- Holds one end of the battery down in a small hospital robot; an identical piece holds the other end.
- Datum: top of the steel floor plate, below the battery's middle; x runs along the battery.
- Battery: 151 long, 98 wide, 95 high, 2.15 kg. It rests on foam, 6 mm thick when free, which must be squeezed to 4 mm, so its top is then at z = 99.
- Floor plate: two M4 threads at x = 89.5, y = ±10.
- Terminals: 6.3 mm tabs on the battery top at y = ±30, between x = 58 and 68. Keep at least 5 mm away.
- If the robot lies on its side, one clamp may carry the whole battery, 21 N.
- Indoors, dry. 80 a year.

The clamp has to reach from the floor over a 99 mm high edge and set the foam's squeeze. One strip of 2 mm steel does that with two bends: foot, upright and lip. Laser and brake need no special tool for 80 a year, and zinc keeps rust off.

The lip's underside sits at z = 99, so tightening the foot brings the foam to 4 mm without measuring. It covers 15 mm of the battery. The upright stands 2 mm off the end face, which leaves room for batteries that run long.

The width is 36 mm, so the lip passes between the terminals with almost 9 mm to each tab. With the battery's weight on one upright, 21 N x 51 mm over a section modulus of 24 mm³ gives 45 MPa, well within mild steel. The foot turns outward, away from the battery, so a key reaches both screws from above.

CAD program (OpenSCAD, mm):

```openscad
// Battery clamp. The top of the floor plate is at z = 37 here, not at 0.

$fn = 96;
eps = 0.01;

BOTH = [1, -1];
CLEAR_M4 = 4.5;  // ISO 273 medium clearance hole
FLOOR_Z = 32;
CHASSIS_T = 5;
FLOOR_TOP = FLOOR_Z + CHASSIS_T;
BATTERY_L = 151;
BATTERY_H = 95;
BED_FITTED = 4;
BATTERY_Z = FLOOR_TOP + BED_FITTED;
BATTERY_TOP = BATTERY_Z + BATTERY_H;
SHEET_T = 2;
CLAMP_W = 36;
CLAMP_X = BATTERY_L / 2 + 3;
FOOT_END = CLAMP_X + 19;
TOP_END = CLAMP_X - 18;
CORNER_R = 3;
CLAMP_SCREWS = [for (s = BOTH) [CLAMP_X + 11, s * 10]];

// Bends, at an inner radius of one thickness
BEND_IN = SHEET_T;
BEND_OUT = 2 * SHEET_T;
BEND_MID = 1.5 * SHEET_T;
FOOT_BEND = [CLAMP_X + BEND_MID, FLOOR_TOP + BEND_OUT];
TOP_BEND = [CLAMP_X - BEND_MID, BATTERY_TOP - BEND_IN];


function arc(centre, r, from, to, steps = $fn / 4) =
    [for (i = [0 : steps])
        let (a = from + (to - from) * i / steps)
        centre + r * [cos(a), sin(a)]];


// Side view of the folded sheet, x across and z up; the ends run over by eps
module edge() {
    polygon(concat(
        [[FOOT_END + eps, FLOOR_TOP]],
        arc(FOOT_BEND, BEND_OUT, 270, 180),
        arc(TOP_BEND, BEND_IN, 0, 90),
        [[TOP_END - eps, BATTERY_TOP],
         [TOP_END - eps, BATTERY_TOP + SHEET_T]],
        arc(TOP_BEND, BEND_OUT, 90, 0),
        arc(FOOT_BEND, BEND_IN, 180, 270),
        [[FOOT_END + eps, FLOOR_TOP + SHEET_T]]
    ));
}


module folded() {
    rotate([90, 0, 0])
        linear_extrude(CLAMP_W + 2 * eps, center = true)
            edge();
}


// Plan view, with the free corners of both flanges rounded
module outline() {
    offset(r = CORNER_R) offset(delta = -CORNER_R)
        translate([TOP_END, -CLAMP_W / 2])
            square([FOOT_END - TOP_END, CLAMP_W]);
}


module clamp() {
    difference() {
        intersection() {
            folded();
            translate([0, 0, FLOOR_TOP - 1])
                linear_extrude(BATTERY_TOP + SHEET_T - FLOOR_TOP + 2)
                    outline();
        }
        for (p = CLAMP_SCREWS)
            translate([p[0], p[1], FLOOR_TOP - eps])
                cylinder(d = CLEAR_M4, h = SHEET_T + 2 * eps);
    }
}


clamp();
```
